A pet robot's track motor sticks out of its frame into the open front of the body, where hair would reach it. Design the cover for the motor's tail. Distances run from the frame's face, along the motor's axis.

- The motor is 12 x 10 mm in section, 12 fore and aft and 10 high; its can ends at 8.5 mm and its terminals end at 11.5 mm.
- The frame offers two 4 mm bosses for 2 mm screws, 8.2 mm above and below the axis, ending at 8.8 mm.
- Two 0.6 mm leads must leave at the frame's face, toward the rear and upward.
- A fixed tongue stands 14.2 mm from the face. The foot of a wall passes 11.9 mm from the axis.
- The right motor's frame is the left one turned over top to bottom; one cover should suit both.
- Indoor use, no outside load.
- 100,000 a year, two per robot.

A cup closed at one end does this, moulded in ABS and drawn straight off its core. It is 23.6 mm across at the frame and 14 mm long, which stays inside both limits. The side wall is 1.3 mm at the mouth, and the end wall leaves 1.2 mm beyond the terminals.

The screw bosses end well inside the cup, so the screws sit in wells 3.8 mm deep with 1.4 mm floors. Their heads then stay below the end face and clear the tongue.

Two notches in the rim, 58 degrees above and below the rearward direction, let the leads out. Only the upper one is used. With both present, the same moulding serves the left and the right motor. But the lower one faces the body's open front, 2.3 mm wide and 3 mm deep, and left open it would let hair in. So a 6 mm square of polyester tape closes it once the cover is on. It sticks to the cover's side only, with one edge against the frame, and grips 1.8 mm on either side of the notch and 3 mm beyond its end. That is one piece of tape to each cover, and the cover still comes off with its two screws. The inner corner is rounded to 0.6 mm and the outer edge to 0.4 mm.

The model, in FreeCAD:

```python
"""Motor cover. About the x axis, which is the motor's, as it lies on the left side.

The frame's face is at x = 18 and the cover's closed end at x = 4; y points to the rear, z up.
"""

import math
import FreeCAD as App
import Part
from FreeCAD import Vector

X = Vector(1, 0, 0)
Y = Vector(0, 1, 0)
SIDES = (1, -1)
DRAFT, FINE_DRAFT = 1, 0.6  # degrees; the second on the cup's side wall, inside and out
CLEAR = 2.3
WELL, TOWER = 4.2, 6.4  # bore and outside of a sunk screw's tower
ROOT_R = 0.6
FRAME_X = 18
COVER_D, COVER_X, COVER_WALL, COVER_SCREW = 23.6, 4, 1.3, 8.2
COVER_WELL, COVER_FLOOR = 3.8, 1.4  # depth of a screw's well, and its floor


def slope(degrees):
    return math.tan(math.radians(degrees))


def rod(at, way, d, length, draft=0):
    """A post or a hole, d across at `at`, that narrows along `way` by the draft (widens, if negative)."""
    if draft:
        return Part.makeCone(d / 2, d / 2 - length * slope(draft), length, at, way)
    return Part.makeCylinder(d / 2, length, at, way)


def rounded_floor(hollow):
    """A hollow with the corners of its floor, which lies toward -x, rounded."""
    return hollow.makeFillet(ROOT_R, [min(hollow.Edges, key=lambda e: e.CenterOfMass.x)])


def prism(corners, along):
    return Part.Face(Part.makePolygon(corners + corners[:1])).extrude(along)


length, floor = FRAME_X - COVER_X, COVER_X + COVER_WELL
mouth = Vector(FRAME_X, 0, 0)
cover = rod(mouth, -X, COVER_D, length, FINE_DRAFT)
cover = cover.makeFillet(0.4, [min(cover.Edges, key=lambda e: e.CenterOfMass.x)])
cover = cover.cut(rounded_floor(rod(mouth, -X, COVER_D - 2 * COVER_WALL, length - COVER_WALL, FINE_DRAFT)))
for s in SIDES:
    at = Vector(floor, 0, s * COVER_SCREW)
    tower = rod(at + X * COVER_FLOOR, -X, TOWER - 0.2, COVER_WELL + 0.5, -DRAFT)
    tower.rotate(at, X, 90 * (1 + s))  # puts the cone's seam inside the cup's wall
    cover = cover.fuse(tower).removeSplitter()
    cover = cover.cut(rod(at, -X, WELL, COVER_WELL, -DRAFT))
    cover = cover.cut(rod(at, X, CLEAR, COVER_FLOOR))
    notch = prism([Vector(FRAME_X + 1, 9, -1.2), Vector(FRAME_X + 1, 9, 1.2), Vector(FRAME_X - 3, 9, 1), Vector(FRAME_X - 3, 9, -1)], Y * 5)
    cover = cover.cut(notch.rotated(Vector(0, 0, 0), X, s * 58))  # the leads' way out, on either side of the robot; tape closes the lower one

result = cover.removeSplitter()
Part.show(result)
```
